This hollow shaft in a robot's wrist carries torque from a splined sleeve to a mitre gear, while a second shaft spins inside it. Distances count from the gear's apex. The gear has a 32 mm bore and a 6 mm key, and its back with a shim ends at 58.5 mm. Two bearings, 40 x 80 x 18, start at 72 and 236 mm; a 40 mm lip seal runs from 257 to 265. The sleeve's spline, 37 teeth of module 1 at 25° in a 35.3 mm bore, begins at 267.5, and the next shaft's end stands at 305. The inner shaft is 16 mm thick and runs in needle cups of 20 x 12 and 21 x 14 mm; its thrust bearing ends at 34.5. Peak torque is 37.5 N m at 2,000 rpm. We make 3,000 yearly.

The shaft fills the space between its neighbours, from 34.6 to 304 mm, which leaves 0.1 mm at the thrust bearing and 1 mm at the next shaft.

I turn it from 42CrMo4 and grind the seats. The diameters step from 32 mm at the gear through 39 to 40 at the bearings, with 48 between them as shoulders for both inner rings. The rear bearing seat runs on as the seal's track. A 34.3 mm relief then gives the spline hob its run-out.

At 2,000 rpm the seal's lip rubs at 4.2 m/s, too fast for 42CrMo4 that is only turned and ground, so I have the track induction-hardened to 55 HRC before grinding. The seal also comes on over the spline. Unstretched, its lip measures about 38.5 to 39 mm: teeth of the full 39 mm could cut it, and a track that ended in a plain 40 mm edge could catch or fold it. So the spline's outside is only 37 mm, which clears the lip, and the track's end at 267 mm tapers down to 37 mm at 20°, over 4 mm. The lip runs at about 260 mm, clear of that taper. The 37 teeth still bear in the sleeve over 0.85 mm of height and 24 mm of length, and 37.5 N m puts about 3 MPa on them.

The bore is 17 mm, drilled from both ends, with 0.5 mm of room round the inner shaft, and opens at each end for a pressed needle cup.

Torsion is slight: over the front needle cup, where the section is 32 by 20 mm, 37.5 N m gives about 7 MPa before the keyseat's notch. The keyseat leaves two thin places: 2.5 mm of steel under it, over the front needle cup, and 1.4 mm between its rounded end and the shaft's nose. I accept the first because a larger gear seat would not fit the gear, and the second because the key's torque does not pass through it.

The part in FreeCAD (millimetres):

```python
"""Bend stub."""

import math

import FreeCAD as App
import Part
from FreeCAD import Vector

LEAD_IN = 0.5
PRESS = 0.02
LIGHT_PRESS = 0.01
CUP_PRESS = 0.02
SHIM_T = 0.5
SPLINE = (1, 37)  # module, teeth
SPLINE_ANGLE = 25
SPLINE_BACKLASH = 0.03
SEAL_ENTRY_D = 37  # the seal comes on over the spline, and its unstretched lip clears this
TRACK_END = 267  # of the seal's track, which is induction-hardened to 55 HRC before grinding
TRACK_TAPER = 20  # degrees, up which the lip slides onto the track
LARGE_MITRE_BORE, LARGE_MITRE_BACK = 32, 58
SMALL_MITRE_BACK = 30
KEY_WIDTH, KEY_HEIGHT, KEY_DEPTH, KEY_LENGTH = 6, 6, 3.5, 18  # DIN 6885; depth in the shaft
KEY_Z = 45
NECK_BEARINGS = (72, 236)
THRUST_BEARING = (14.1, 27, 4)  # AXK 1427 between two AS washers: it passes the thrust of the inner shaft's mitre gear to this shaft's nose
STUB_NOSE = SMALL_MITRE_BACK + SHIM_T + THRUST_BEARING[2] + 0.1
SPLINE_START, END = 280, 304


def polar(r, angle, z):
    return Vector(r * math.cos(angle), r * math.sin(angle), z)


def spun(points):
    """A solid of revolution through (diameter, z) corners."""
    corners = [Vector(d / 2, 0, z) for d, z in points]
    face = Part.Face(Part.makePolygon(corners + corners[:1]))
    return face.revolve(Vector(0, 0, 0), Vector(0, 0, 1), 360)


def half_gap(module, teeth, r, angle, backlash):
    """Half the angle between two involute teeth at radius r, in radians."""
    pitch, pressure = module * teeth / 2, math.radians(angle)
    roll = math.acos(pitch * math.cos(pressure) / r)
    return (math.pi * module / 2 + backlash) / (2 * pitch) + math.tan(roll) - roll - math.tan(pressure) + pressure


def spline_gaps(module, teeth, z0, z1):
    """The gaps between the spline's teeth; the first lies on +x."""
    pitch = module * teeth / 2
    root, tip = pitch - 1.25 * module, pitch + module
    radii = (root, (root + tip) / 2, tip)
    angles = [half_gap(module, teeth, r, SPLINE_ANGLE, SPLINE_BACKLASH) for r in radii]
    right = [polar(r, -a, z0) for r, a in zip(radii, angles)]
    left = [polar(r, a, z0) for r, a in zip(radii, angles)]
    rim = Part.Wire([
        Part.Arc(*right).toShape(),
        Part.LineSegment(right[-1], left[-1]).toShape(),
        Part.Arc(*left[::-1]).toShape(),
        Part.LineSegment(left[0], right[0]).toShape(),
    ])
    gap = Part.Face(rim).extrude(Vector(0, 0, z1 - z0))
    return [gap.rotated(Vector(0, 0, 0), Vector(0, 0, 1), 360 * k / teeth) for k in range(teeth)]


def make_key(x, z):
    """A round-ended key standing on its seat's floor at x."""
    r, half = KEY_WIDTH / 2, (KEY_LENGTH - KEY_WIDTH) / 2
    a, b = Vector(x, r, z - half), Vector(x, r, z + half)
    c, d = Vector(x, -r, z + half), Vector(x, -r, z - half)
    rim = Part.Wire([
        Part.LineSegment(a, b).toShape(),
        Part.Arc(b, Vector(x, 0, z + half + r), c).toShape(),
        Part.LineSegment(c, d).toShape(),
        Part.Arc(d, Vector(x, 0, z - half - r), a).toShape(),
    ])
    return Part.Face(rim).extrude(Vector(KEY_HEIGHT, 0, 0))


module, teeth = SPLINE
relief_d = round(module * (teeth - 2.5) - 0.2, 2)
mitre_seat = LARGE_MITRE_BORE + PRESS
mitre_stop = LARGE_MITRE_BACK + SHIM_T
neck = 40 + LIGHT_PRESS
rear_cup, front_cup = 20 - CUP_PRESS, 21 - CUP_PRESS
taper_start = TRACK_END - (neck - SEAL_ENTRY_D) / 2 / math.tan(math.radians(TRACK_TAPER))

# Free edges get a lead-in; a groove's edges stay sharp.
outside = [
    (mitre_seat - 2 * LEAD_IN, STUB_NOSE),
    (mitre_seat, STUB_NOSE + LEAD_IN),
    (mitre_seat, mitre_stop),
    (39 - 2 * LEAD_IN, mitre_stop),
    (39, mitre_stop + LEAD_IN),
    (39, NECK_BEARINGS[0]),
    (neck, NECK_BEARINGS[0]),
    (neck, 90),
    (48 - 2 * LEAD_IN, 90),
    (48, 90 + LEAD_IN),
    (48, NECK_BEARINGS[1] - LEAD_IN),
    (48 - 2 * LEAD_IN, NECK_BEARINGS[1]),
    (neck, NECK_BEARINGS[1]),
    (neck, taper_start),
    (SEAL_ENTRY_D, TRACK_END),
    (relief_d, TRACK_END),
    (relief_d, SPLINE_START),
    (SEAL_ENTRY_D, SPLINE_START),
    (SEAL_ENTRY_D, END - LEAD_IN),
    (SEAL_ENTRY_D - 2 * LEAD_IN, END),
]
inside = [
    (rear_cup + 2 * LEAD_IN, STUB_NOSE),
    (rear_cup, STUB_NOSE + LEAD_IN),
    (rear_cup, STUB_NOSE + 12),
    (17 + 2 * LEAD_IN, STUB_NOSE + 12),
    (17, STUB_NOSE + 12 + LEAD_IN),
    (17, 290 - LEAD_IN),
    (17 + 2 * LEAD_IN, 290),
    (front_cup, 290),
    (front_cup, END - LEAD_IN),
    (front_cup + 2 * LEAD_IN, END),
]

shaft = spun(outside + inside[::-1])
# The gaps run out over the relief, which lies below their floors.
shaft = shaft.cut(spline_gaps(module, teeth, SPLINE_START - 1, END + 1))
shaft = shaft.cut(make_key(LARGE_MITRE_BORE / 2 - KEY_DEPTH, KEY_Z))

result = shaft
Part.show(result)
```
